Design the plate that ties one rear wheel's bearing housing and gear motor to the welded stainless frame of an ice vehicle; 40 are needed a year. Measured from the wheel axis, a 30 mm square frame rail runs fore and aft along the plate's inner face from 50 to 80 mm above, and two 30 mm square cross tubes end on that face 50 mm below, 85 mm ahead and behind; housing and motor meet the plate from opposite sides, each with a 60 mm spigot 2.5 mm high, and share four M8 screws on a 100 mm circle, and the motor, whose shaft is 25 mm thick, can only come in from below. The wheel's middle lies 103 mm outside the plate and puts up to 800 N on it, in constant meltwater.

Two 2.5 mm spigots enter the same bore from both sides, so the plate must be thicker than 5 mm. I take 6 mm stainless 304, which welds to the frame. It is laser-cut, and only the 60 mm bore is machined, because it centres motor and housing on each other.

The outline is 220 × 142 mm. It reaches past both cross tubes and stops 8 mm below the rail's top, which leaves a land for the weld. A 27 mm slot from the bore to the lower edge lets the motor's 25 mm shaft rise into place.

The wheel's 800 N at 103 mm makes 82 N·m, held by rail and cross tubes about 111 mm apart. Some 45 N·m of that bends the plate at the axis, where 160 mm of width remains beside the bore. Over 960 mm³ that is 47 MPa, well within the steel.

The model, in FreeCAD:

```python
"""Hub plate. About the axle; its upper edge lies 8 under the rail's, which leaves a land for the weld."""

import math
import FreeCAD as App
import Part
from FreeCAD import Vector

REAR_R = 165
CLEAR = {3: 3.4, 4: 4.5, 5: 5.5, 6: 6.6, 8: 9, 10: 11}
TUBE = 30
PLATE = 6
RAIL_BOTTOM = 185
CROSS_TOP = RAIL_BOTTOM + TUBE
UPPER_TOP = CROSS_TOP + TUBE
HUB_PLATE = (220, 95, 27)  # length, lower edge over the ice (which lies REAR_R under the axle), the slot that the gear motor's shaft comes in by
SPIGOT_D = 60
BOLT_CIRCLE = 100
Z = Vector(0, 0, 1)


def bolt_circle(d, at=(0, 0), angles=(45, 135, 225, 315)):
    return [(at[0] + d / 2 * math.cos(math.radians(a)), at[1] + d / 2 * math.sin(math.radians(a))) for a in angles]


def holes(shape, places, d):
    """Through holes; a thread is drawn at its major diameter."""
    for x, y in places:
        drill = Part.makeCylinder(d / 2, 3 * PLATE, Vector(x, y, -PLATE))
        drill.rotate(Vector(x, y, 0), Z, -90)  # the seam points down, into the slot
        shape = shape.cut(drill)
    return shape


half, low, high = HUB_PLATE[0] / 2, HUB_PLATE[1] - REAR_R, UPPER_TOP - 8 - REAR_R
plate = Part.makeBox(2 * half, high - low, PLATE, Vector(-half, low, 0))
plate = plate.makeFillet(6, [e for e in plate.Edges if e.BoundBox.ZLength > PLATE / 2])
plate = holes(plate, [(0, 0)], SPIGOT_D)
plate = holes(plate, bolt_circle(BOLT_CIRCLE), CLEAR[8])
plate = plate.cut(Part.makeBox(HUB_PLATE[2], -low, 3 * PLATE, Vector(-HUB_PLATE[2] / 2, low, -PLATE)))

result = plate
Part.show(result)
```
